To find the zero of a robot's joint, a sprung pin, 4 thick with a 90° point, is pushed by hand into a mark on the next link. The mark sits in a reamed hole of 8, 12 deep, in cast iron or cast aluminium; measured from the face round that hole, the pin's point rests 6 above it and must stay clear when the joint runs. It has to give the same angle after years of use in dust, there is room for 17 across, and 600 a year are needed.

A notch cut straight into cast aluminium would wear under a steel point, and a worn one would mean a new casting. So the mark is a small insert of C45, turned from bar and blackened.

Its shank is 8.04 by 8, and the press fit alone holds it in the reamed hole. The hole is deeper than the shank, so the head always seats on the face, which sets the height. The head is 12 across and 4 high, and leaves the resting pin 2 of clearance.

Across the head runs a 90° V, 1.5 deep and 3 wide at the top. It has the same angle as the pin's point, so the pin centres on both flanks. The V is a groove and not a cone: it fixes the pin in the direction of turning only, and an error along the groove does no harm. This holds only if the groove points at the joint's axis. The round shank doesn't set that, so the insert is lined up by its V before it is pressed in. It is milled with the shank held in a collet.

CAD program (CadQuery, mm):

```python
"""Gauge notch."""

import cadquery as cq

LEAD_IN = 0.5
HARD_PRESS = 0.04  # the shank is larger than its hole by this, and the fit alone holds it
NOTCH_DEPTH = 1.5  # at rest each pin stands 2 clear of its notch
shank, length, head, height = 8, 8, 12, 4  # the shank's d and length, the head's d and height

pin = (
    cq.Workplane("XY")
    .circle((shank + HARD_PRESS) / 2)
    .extrude(-length)
    .faces("<Z")
    .edges()
    .chamfer(LEAD_IN)
)

notch = (
    cq.Workplane("XY")
    .circle(head / 2)
    .extrude(height)
    .edges("%CIRCLE")
    .chamfer(LEAD_IN)
    .union(pin)
)

# A 90 degree V along X
vee = (
    cq.Workplane("YZ", origin=(0, 0, height))
    .polyline([(0, -NOTCH_DEPTH), (2 * NOTCH_DEPTH, NOTCH_DEPTH), (-2 * NOTCH_DEPTH, NOTCH_DEPTH)])
    .close()
    .extrude(head / 2 + 1, both=True)
)

result = notch.cut(vee)
```
